The electrical housing of a forklift sheet lifter needs a cover that comes off for battery service. Taking the radio receiver's M10 stud as datum, the cover rests on side plates whose outer faces are at y ±155 and on two 8 mm cross walls, outside faces at x −165 and 211, each tapped M4 on its middle line at y ±115. It carries the 0.8 kg receiver, two clip-in vacuum gauges with 35.6 mm square bodies centred at x 139, y ±100, and a grommet for a 16 mm hole at (−145, −70). A hand may lean on it with 300 N. The place is indoors and dusty, and the cover is lifted off again and again. The yearly need is 60.

Repeated removal would chip a paint film round screws and edges, so the lid is stainless 304, left as rolled. It is a single laser-cut blank with no bends.

At 380 × 310 mm it covers both side plates out to their faces and passes the cross walls by 2 mm. It therefore rests on steel all round, over a clear span of 290 × 360 mm. At 3 mm thick, a 300 N push in the middle bends it about 0.7 mm, leaving the cut-outs aside.

Four 4.5 mm holes take the M4 screws into the cross walls. An 11 mm hole passes the receiver's stud, a 16 mm hole takes the grommet, and two 36 mm square openings take the gauges. All are cut in the same pass as the outline. The corners have a 3 mm radius, so they do not catch a hand.

CAD program (FreeCAD, mm):

```python
"""Lid. It lies on the walls and side plates all round; the origin is under the receiver."""

import FreeCAD as App
import Part
from FreeCAD import Vector

CLEAR = {3: 3.4, 4: 4.5, 5: 5.5, 6: 6.6, 8: 9, 10: 11}
SIDES = (-1, 1)
WALL_T = 8
WALL_X = 56
SWING_X = 680
HOUSING_W = 310
FRONT_X = 368
REAR_X = SWING_X + WALL_X
LID_T, LID_X = 3, (FRONT_X - 2, REAR_X + WALL_T + 2)
LID_SCREW_Y = (-115, 115)
LEAD_HOLE = 12
RECEIVER_X = 533
LID_LEAD_AT = (388, -70)
GAUGE_X = 672
GAUGE_Y = 100
GAUGE_CUT = 36
LID_HOLES = [(x + WALL_T / 2, y) for x in (FRONT_X, REAR_X) for y in LID_SCREW_Y]


def drill(shape, diameter, places):
    """Holes square to the lid, through all."""
    return shape.cut([Part.makeCylinder(diameter / 2, LID_T + 2, Vector(x, y, -1)) for x, y in places])


lid = Part.makeBox(LID_X[1] - LID_X[0], HOUSING_W, LID_T, Vector(LID_X[0] - RECEIVER_X, -HOUSING_W / 2, 0))
corners = [e for e in lid.Edges if abs(e.CenterOfMass.z - LID_T / 2) < 1e-6]
lid = lid.makeFillet(3, corners)
for s in SIDES:
    corner = Vector(GAUGE_X - RECEIVER_X - GAUGE_CUT / 2, s * GAUGE_Y - GAUGE_CUT / 2, -1)
    lid = lid.cut(Part.makeBox(GAUGE_CUT, GAUGE_CUT, LID_T + 2, corner))
lid = drill(lid, CLEAR[4], [(x - RECEIVER_X, y) for x, y in LID_HOLES])
lid = drill(lid, CLEAR[10], [(0, 0)])
lid = drill(lid, LEAD_HOLE + 4, [(LID_LEAD_AT[0] - RECEIVER_X, LID_LEAD_AT[1])])

result = lid
Part.show(result)
```
